- Front shell of a 32 A CEE plug, 3P+N+PE, 6 h, to IEC 60309-2.
- Datum: the mouth, z toward the cable, key at +x.
- Mating face: shroud 63.4 mm outside, 55.6 inside, 46 deep; key 6 mm wide, 6.5 high, z = 2 to 12.
- The socket's collar is 70 mm across. Its keyway, 7.6 mm wide, is open at the front out to radius 39.1.
- Pins on a 30.3 mm circle: four of 6 mm, earth 8 mm at +x. Their 11 mm shoulders rest at z = 49.
- A carrier disc with five edge notches closes them in at z = 57, on one central 2.9 x 9.5 mm screw.
- Grip: 64 mm barrel, butting at z = 49; female thread 58 x 2 mm, twelve starts, 11 mm long. Its radial 2.9 mm lock screw, at +y, z = 53, ends at radius 25.5.
- 100 N cable pull; knocks, splashes, -20 to +40 °C.
- 10,000 a year.

This shell takes knocks on building sites and holds live pins, so I mould it in flame-rated PA6, which is tough. The shroud's wall is 3.5 mm at the mouth and 3.9 mm at its floor; the difference is draft.

A 74 mm flange stops the plug on the socket's collar. A tab on it, 8 mm wide, reaches radius 43 and covers the open end of the keyway.

The pins pass through a 3 mm floor with 0.2 mm of play. Behind it, five walls on a hub separate them. The walls' tips rise 2 mm into the carrier's notches and keep it from turning, and the hub takes its screw.

On the steep thread, a pull tends to unscrew the grip. Without friction, 100 N gives 100 x 24 / (2 x 3.14 x 29) = 13 N at the lock screw, which passes through a slot in the thread's wall. The slot leaves it 1.2 mm each way for moulding error. Inside, a block leaves 1.4 mm of plastic between the slot and the contacts.

The part in build123d (millimetres):

```python
"""Plug front."""

from math import radians, tan
from build123d import *

DRAFT = 0.5
PLAY = 0.2  # on the diameter of the pins' holes; also the slope of the flange's faces
TAPPING_L = 9.5
TAPPING_HOLE = 3.2
PILOT_D = 2.4
PILOT_DEPTH = 10.2
RIB_T = 1.2
SHROUD_D = 63.4
SHROUD_BORE = 55.6
SHROUD_L = 46
PIN_CIRCLE = 30.3
PIN_D = 6
EARTH_D = 8
NOSE_W, NOSE_H, NOSE_FROM, NOSE_TO = 6, 6.5, 2, 12  # the plug's key
FLANGE_D, FLANGE_T, TAB_R, TAB_W = 74, 3, 43, 8
COLLAR_L = 65
PLUG_THREAD = 58
COUPLER_THREAD = 64
THREAD_L = 10
LOCK_DIP = 3.5
LOCK_AT = 4
LOCK_SLOT = 5.5
PLUG_GRIP_D = 64
PLUG_SEAT = 57
KEYED_D = 46
KEYED_H = 2
PLUG_SEAM = SHROUD_L + FLANGE_T
CONTACTS = [Rot(0, 0, 72 * k) * Pos(PIN_CIRCLE / 2, 0) for k in range(5)]  # earth first
PLUG_LOCK, COUPLER_LOCK = (Pos(0, d / 2 + TAPPING_L - LOCK_DIP, z) * Rot(-90, 0, 0)
                           for d, z in ((PLUG_THREAD, PLUG_SEAM + LOCK_AT), (COUPLER_THREAD, COLLAR_L - LOCK_AT)))
CUT = Mode.SUBTRACT


def lean(height, draft=DRAFT):
    """What a drafted feature loses across, over its height."""
    return 2 * abs(height) * tan(radians(draft))


def block(width, length, wide_z, narrow_z, x=0, y=0, radius=0, draft=DRAFT):
    """A drafted block, sized at its wide end."""
    with BuildPart() as feature:
        with BuildSketch(Plane.XY.offset(wide_z)), Locations((x, y)):
            RectangleRounded(width, length, radius) if radius else Rectangle(width, length)
        extrude(amount=narrow_z - wide_z)
        sides = feature.faces().filter_by(Plane.XY, reverse=True)
    return feature.solid().draft(sides, Plane((0, 0, wide_z), z_dir=(0, 0, narrow_z - wide_z)), draft)


def peg(d, from_z, to_z, draft=DRAFT):
    """A round boss or core pin of diameter d at from_z; it narrows toward to_z, or widens with a negative draft."""
    return turned((0, from_z), (d, from_z), (d - lean(to_z - from_z, draft), to_z), (0, to_z))


def turned(*outline):
    """An outline of (diameter, z) revolved about z."""
    with BuildPart() as feature:
        with BuildSketch(Plane.XZ):
            Polygon(*[(d / 2, z) for d, z in outline], align=None)
        revolve(axis=Axis.Z)
    return feature.part


def star(root_z, seat, reach):
    """Five walls between the contacts, on a hub; their tips key the carrier, which is screwed to the hub."""
    top = seat + KEYED_H
    with BuildPart() as walls:
        with PolarLocations(reach / 2, 5, 36):
            add(block(reach, RIB_T + lean(top - root_z), root_z, top))
        add(peg(8, top, root_z, -DRAFT))
        add(peg(KEYED_D, seat, top, 0), mode=CUT)
        add(peg(PILOT_D, seat, max(root_z, seat - PILOT_DEPTH)), mode=CUT)
    return walls.part


def lock_slot():
    return block(LOCK_SLOT, TAPPING_HOLE + 0.4, 0, -TAPPING_L - 0.6, radius=0.5)


def key_pocket():
    # Cores the plug's key from the mouth's side
    return block(NOSE_H / 2, NOSE_W / 3, 0, NOSE_TO - 2, (SHROUD_D + NOSE_H) / 2 - 1, radius=0.5)


mouth, end, bore = SHROUD_BORE + lean(SHROUD_L), PLUG_SEAM + THREAD_L, PLUG_THREAD - 6
with BuildPart() as front:
    add(turned((0, SHROUD_L), (SHROUD_BORE, SHROUD_L), (mouth, 0), (SHROUD_D, 0), (SHROUD_D, SHROUD_L),
               (FLANGE_D, SHROUD_L + PLAY), (FLANGE_D, PLUG_SEAM - PLAY), (PLUG_GRIP_D, PLUG_SEAM), (PLUG_THREAD, PLUG_SEAM),
               (PLUG_THREAD, end), (bore + lean(THREAD_L), end), (bore, PLUG_SEAM), (0, PLUG_SEAM)))
    rims = front.edges().filter_by(GeomType.CIRCLE)
    fillet(rims.group_by(Axis.Z)[0] + rims.group_by(SortBy.RADIUS)[-1], 1)
    add(block(NOSE_TO - NOSE_FROM, NOSE_W, SHROUD_D / 2 - 1, SHROUD_D / 2 + NOSE_H, -(NOSE_FROM + NOSE_TO) / 2, radius=1), rotation=(0, 90, 0))
    add(block(LOCK_SLOT + 3, 4, PLUG_SEAM, PLUG_SEAT - 0.5, y=bore / 2 - 0.5, radius=1))  # shields the lock screw from the pins
    add([key_pocket(), PLUG_LOCK * lock_slot()], mode=CUT)
    add(block(FLANGE_T - 0.5, TAB_W, FLANGE_D / 2 - 2, TAB_R, -SHROUD_L - FLANGE_T / 2, radius=0.8), rotation=(0, 90, 0))
    add(star(PLUG_SEAM, PLUG_SEAT, bore / 2 + 1))
    for place, pin in zip(CONTACTS, [EARTH_D] + 4 * [PIN_D]):
        add(place * peg(pin + PLAY, SHROUD_L, PLUG_SEAM, 0), mode=CUT)

result = front.part
```
